At the end of an alternator's shaft this disc carries the rotating rectifier and insulates its two live copper plates from the shaft and from each other. The shaft offers a 58 mm face with a spigot 23.9 mm in diameter and 8 mm long, and three M6 threads on a 40 mm circle, one at the top. With x across and y up from the axis, each plate is 6 mm thick, spans radii of 53 to 90 mm and has M5 x 16 screws at x = 19, y = ±71 mm, or the mirror of it, and three diodes at x = 66, y = 0 and ±34 mm, whose M6 studs stand 5 mm out behind; exciter leads come through at (-30, ±34) and (44, 0), and two field leads from a groove 16 mm wide, 21 to 29 mm below the axis. A plate with diodes weighs 0.47 kg, centred 50 mm out; speed reaches 1,800 rpm, and 300 are needed a year.

The disc must insulate and also hold copper against centrifugal force, so I mill it from G10 glass laminate, which is strong enough to take threads.

It is 184 mm in diameter, 2 mm beyond the plates all round. The 24 mm bore sits on the shaft's spigot and keeps the disc central, which the play in the three 6.6 mm screw holes would not.

The thickness of 10 mm serves two ends. The diode studs stand 5 mm into their 6.6 mm holes, so 5 mm remain between their tips and the back. And the M5 screws, tapped into the laminate, get 9 to 10 mm of thread, about two diameters.

At 1,800 rpm a plate pulls with 0.47 x 0.05 x 188² = 830 N. Two screws share it, and each bears on the laminate with 415 / (5 x 9) = 9 MPa, which is little for G10.

Three 12 mm holes pass the exciter's leads. A window of 26 x 28 mm with rounded corners stands over the shaft's groove, so the field leads come forward without a sharp bend.

CAD program (build123d, mm):

```python
"""Rectifier carrier."""

import math
from build123d import *

X, Y, Z = Vector(1, 0, 0), Vector(0, 1, 0), Vector(0, 0, 1)
FRONT, REAR = SIDES = (-1, 1)
CUT = Mode.SUBTRACT
CLEAR = {4: 4.5, 5: 5.5, 6: 6.6, 8: 9, 10: 11, 12: 13.5, 16: 17.5}  # clearance hole by thread
RECTIFIER_SEAT = 24
CARRIER_D = 184
CARRIER_T = 10


def mid(span):
    return sum(span) / 2


def size(span):
    return span[1] - span[0]


def about(width, centre=0):
    return centre - width / 2, centre + width / 2


def polar(r, angle):
    return r * math.cos(math.radians(angle)), r * math.sin(math.radians(angle))


def bolt_circle(d, count, z, start=None):
    """Points on a circle about z, astride the centre lines unless start is given."""
    return [(*polar(d / 2, (180 / count if start is None else start) + 360 * k / count), z) for k in range(count)]


def across(way, level):
    """The sketch plane square to X (y, z), Y (x, z) or Z (x, y)."""
    return Plane.YZ.offset(level) if way == X else Plane.XZ.offset(-level) if way == Y else Plane.XY.offset(level)


def pads(points, w, h, way, span, r=0, mode=Mode.ADD):
    """Rectangles about the points, extruded over the span."""
    with BuildSketch(across(way, min(span))) as outline:
        with Locations(*points):
            RectangleRounded(w, h, r) if r else Rectangle(w, h)
    extrude(outline.sketch, abs(size(span)), dir=way, mode=mode)


def block(xs, ys, zs, r=0, mode=Mode.ADD):
    pads([(mid(xs), mid(ys))], abs(size(xs)), abs(size(ys)), Z, zs, r, mode)


def rods(points, way, d, length, mode=Mode.ADD):
    with Locations(*[Plane(p, z_dir=way) for p in points]):
        Cylinder(d / 2, length, align=(Align.CENTER, Align.CENTER, Align.MIN), mode=mode)


def drill(points, way, d, depth):
    rods(points, way, d, depth, CUT)


def turned(profile, origin=(0, 0, 0), way=Z, mode=Mode.ADD):
    """Revolves (radius, length) points about the axis through origin; a third figure rounds that corner."""
    radial = Plane(origin, z_dir=way).x_dir
    with BuildSketch(Plane(origin, x_dir=radial, z_dir=radial.cross(way))) as section:
        Polygon(*[corner[:2] for corner in profile], align=None)
        for r, z, radius in (corner for corner in profile if len(corner) > 2):
            fillet(section.vertices().sort_by_distance((r, z))[0], radius)
    revolve(section.sketch, Axis(origin, way), mode=mode)


def sleeve(outer, inner, span, origin=(0, 0, 0), way=Z):
    turned([(inner / 2, span[0]), (outer / 2, span[0]), (outer / 2, span[1]), (inner / 2, span[1])], origin, way)


def grid(nx, ny, px, py, centre=(0, 0)):
    return [(centre[0] + (i - (nx - 1) / 2) * px, centre[1] + (j - (ny - 1) / 2) * py) for i in range(nx) for j in range(ny)]


CARRIER_BOLTS = bolt_circle(40, 3, 0, 90)
DIODE_X = 66
DIODE_YS = (-34, 0, 34)
DIODES = [(side * DIODE_X, y) for side in SIDES for y in DIODE_YS]
SINK_SCREW_X, SINK_SCREW_Y = 19, 71
SINK_SCREWS = grid(2, 2, 2 * SINK_SCREW_X, 2 * SINK_SCREW_Y)
ARMATURE_LEADS, LEAD_HOLE_D, LEAD_WINDOW, LEAD_WINDOW_R = list(zip((-30, 44, -30), DIODE_YS)), 12, (about(26), (-48, -20)), 5

with BuildPart() as carrier:
    sleeve(CARRIER_D, RECTIFIER_SEAT, (0, CARRIER_T))
    drill(CARRIER_BOLTS + DIODES, Z, CLEAR[6], CARRIER_T)
    drill(SINK_SCREWS, Z, 5, CARRIER_T)  # tapped M5
    drill(ARMATURE_LEADS, Z, LEAD_HOLE_D, CARRIER_T)
    block(*LEAD_WINDOW, (0, CARRIER_T), LEAD_WINDOW_R, CUT)

result = carrier.part
```
